- Two of these hold a shelf above a machine's arm, over its drive motor. A 4 kg terminal box with its cables stands on the shelf.
- Measures are from the arm's top face, its centreline and the front face of the posts below.
- The arm is two tubes of 80 x 140 x 5 mm, a section the shop also saws for the posts. Their tops lie from 180 to 260 mm each side of the centreline.
- The shelf is a 6 mm plate, 520 mm wide, from 0 to 155 mm behind the posts' front face.
- The motor lies between the tubes. Its top is 131.5 mm up, and it needs air above it.
- 120 pieces a year.

The motor sets the height: 155 mm puts the shelf 23.5 mm above it, a gap for cooling air. The load is trivial, so the choice of section is about work and stock. A short length of the arm's own 80 x 140 x 5 mm S235 tube costs two square saw cuts and can come from offcuts.

Standing on end, it covers the 80 mm width of the arm tube and supports the shelf over 140 of its 155 mm depth. Four closed sides make it stiff both ways, so the box doesn't rock when the carriage stops. A folded bracket would need its own blank and bends for no gain.

Arm and shelf close both ends when they are welded on. A 5 mm vent 60 mm up the rear face lets the air escape.

The part in build123d (millimetres):

```python
"""Riser. The origin is the middle of its foot, on the arm's top face; Z runs up, and -Y points to the rear."""

from build123d import *

VENT, VENT_AT = 5, 60  # air hole in a tube that is welded shut
ARM_TUBE = (80, 140, 5)
RISER_L = 155
PX = (1, 0, 0)
NX = (-1, 0, 0)
PY = (0, 1, 0)
NY = (0, -1, 0)
PZ = (0, 0, 1)
CUT = Mode.SUBTRACT


def at(x=0, y=0, z=0, up=PZ, along=None):
    """A place whose z points along up; if up is level, its y points to the ceiling unless along says otherwise."""
    along = along or {PX: PY, NX: NY, PY: NX}.get(up, PX)
    return Location(Plane(origin=(x, y, z), x_dir=along, z_dir=up))


def holes(points, d, z0=-1, z1=30, place=Location()):
    with Locations(*[place * Pos(x, y, (z0 + z1) / 2) for x, y in points]):
        Cylinder(d / 2, abs(z1 - z0), mode=CUT)


def tube_section(w, h, wall):
    """Cold-formed hollow section to EN 10219."""
    with BuildSketch() as sketch:
        RectangleRounded(w, h, 2 * wall)
        RectangleRounded(w - 2 * wall, h - 2 * wall, wall, mode=CUT)
    return sketch.sketch


def wall_holes(tube, points, d, side=-1):
    """Holes at (x, z) through the wall of a tube that faces side along y."""
    holes(points, d, -side * (tube[1] / 2 + 1), -side * (tube[1] / 2 - tube[2] - 1), at(up=NY))


section = ARM_TUBE
length = RISER_L

with BuildPart() as tube:
    extrude(tube_section(*section), length)
    wall_holes(section, [(0, VENT_AT)], VENT)

result = tube.part
```
